Pivot bush for a wheel bogie. The bogie is an aluminium plate 2 mm thick with a reamed 8 mm hole, and it carries two driven wheels. It swings ±18° against a fixed plate, with a 1 mm acetal washer between them. The fixed plate has a 4.2 mm hole for an M4 screw, and its outer face is the datum.

The bush must let the bogie swing freely while the screw is fully tight, and must keep it from coming off or tilting. The wheels carry up to 6 N, 39 mm outboard of the bogie plate. Motors on the plate leave a circle 18 mm across free around the pivot. There is dry dust and no lubrication. The rover has two bogies and we build one rover a year.

The screw has to clamp something that is not the bogie. So the bush stands on the fixed plate and takes the clamping itself. Its journal is 3.25 long, which is washer plus plate plus 0.25 of play, and the bogie stays free however tight the screw is.

The journal is 7.94 in the 8 mm hole. Free-cutting brass runs on aluminium without grease and turns easily from bar in one piece.

A flange 16 across and 1.5 thick keeps the bogie on and steadies it. The tilt of 6 N × 39 mm = 234 N mm is small over that width, and the flange stays inside the 18 mm circle.

The bore is 4.1 for the M4 screw. Chamfers of 0.3 lead the journal into the washer and plate and break the flange's rim.

CAD program (build123d, mm):

```python
"""Bogie bush. The journal's end is at z = 0."""

from build123d import *

BASE = (Align.CENTER, Align.CENTER, Align.MIN)
LEAD_IN = 0.3
END_PLAY = 0.25
BOGIE_T = 2
THRUST_T = 1
BOGIE_BORE, BOGIE_FLANGE = 8, (16, 1.5)
AXLE_PLAY = 0.06
BOGIE_BUSH = (BOGIE_BORE - AXLE_PLAY, THRUST_T + BOGIE_T + END_PLAY, BOGIE_FLANGE, 4.1)  # journal, its length, flange, bore

journal_d, journal_l, (flange_d, flange_t), bore = BOGIE_BUSH
with BuildPart() as part:
    Cylinder(journal_d / 2, journal_l, align=BASE)
    with Locations((0, 0, journal_l)):
        Cylinder(flange_d / 2, flange_t, align=BASE)
    rims = part.edges().filter_by(GeomType.CIRCLE).group_by(Axis.Z)
    chamfer(rims[0] + rims[-1], LEAD_IN)
    Hole(bore / 2)

result = part.part
```
